A shaft 16 mm across runs at 6,000 rpm through the tail boom of an unmanned helicopter. Unsupported over the boom's length it would whirl, so halfway along it gets a needle bearing. I need the piece that holds this bearing in the middle of the boom.

The boom is a cone of 1 mm aluminium sheet. At the datum station it is 131.0 mm across inside, and towards the tail it narrows by 0.06 mm per millimetre. The bearing is a drawn cup, 22 mm outside and 12 mm long, starting at the datum; it relies on its housing for roundness.

Three leads of 4 mm have to get past, well away from the shaft. The piece sits far behind the mast, so every gram there has to be balanced in the nose. One per aircraft, 30 a year.

Bearing seat and rim must share one axis, or the shaft runs bent. Turning a disc of 6061-T6 gives both in one piece.

The disc is 12 mm thick, the length of the bearing. Its bore is 21.95 mm, a press fit that makes the thin cup round. The frame is bonded in: its rim follows the boom's cone with a gap of 0.1 mm for the adhesive, so it is 130.8 mm across at the front and 130.1 mm at the back. The full 12 mm of width gives the glue a good land and keeps the thin skin round.

Between hub and rim there is metal to spare. Six holes of 34 mm, on a radius of 39 mm, leave 5 mm spokes, a hub wall of 11 mm and a rim of about 9 mm. They save about 180 g. The leads go through these holes, well out from the shaft.

CAD program (CadQuery, mm):

```python
"""Boom frame. Its axis is y, which points to the tail; the datum station lies at y = 1235."""

import cadquery as cq

BOOM_Y = (680, 1790)
BOOM_D = (166, 100)
BOOM_T = 1
MID_Y = 1235


def boom_d(y):
    return BOOM_D[0] + (BOOM_D[1] - BOOM_D[0]) * (y - BOOM_Y[0]) / (BOOM_Y[1] - BOOM_Y[0])


def cone(start, end, inset):
    return boom_d(start) - 2 * inset, start, end, boom_d(end) - 2 * inset


d_start, start, end, d_end = cone(MID_Y, MID_Y + 12, BOOM_T + 0.1)

part = (
    cq.Workplane("XY")
    .polyline([(21.95 / 2, start), (d_start / 2, start), (d_end / 2, end), (21.95 / 2, end)])
    .close()
    .revolve(360, (0, 0, 0), (0, 1, 0))
)
holes = (
    cq.Workplane("XZ", origin=(0, start, 0))
    .polarArray(39, 0, 360, 6)
    .circle(34 / 2)
    .extrude(start - end)
)

result = part.cut(holes)
```
